The top beam of a vehicle jack is a rectangular tube, 140 mm wide and 55 mm high, with 4 mm walls. From each end a slide arm pulls out: a 130 mm wide tube with 7 mm corner radii. Fully out, it pries down on the beam's floor at the mouth with 28 kN, and the floor alone can't take that. Find a way to bring this load to the beam's side walls.

An M10 screw must also be held here, 15 mm in from the beam's end and on its centreline. It comes from below through an 11 mm hole in the floor and stands about 6 mm proud inside, where it runs in the arm's slot and limits its travel. There is free space under the beam. Two per jack, 600 a year.

The arm presses hardest near its corners. Its flat begins 58 mm from the centreline and the beam's wall stands at 68 mm, so each half of the load, 14 kN, bends the floor over 10 mm. Even 100 mm of the 4 mm floor would see about 530 MPa and yield.

A cross strap under the mouth cures it: flat bar of S355, 30 x 10 mm, sawn to the beam's 140 mm width so that it ends under both walls. Welded all round, it works with the floor as one 14 mm section. Beside the screw hole that section carries about 230 MPa, against a yield of 355.

The same 10 mm gives the stop screw its thread. The M10 hole lies in the bar's middle and is tapped after welding, so heat can't distort it. The bar is powder-coated with the beam, thread masked.

The part in CadQuery (millimetres):

```python
"""Mouth bar. Welded all round under an end of the top beam, its corners filled: it takes the slide arm's prying to the side walls, and the stop screw"""

import cadquery as cq

TOP_W = 140
MOUTH_W, MOUTH_T = 30, 10

result = (
    cq.Workplane("XY")
    .box(TOP_W, MOUTH_W, MOUTH_T, centered=(True, True, False))
    .faces(">Z")
    .workplane()
    .hole(10)
)
```
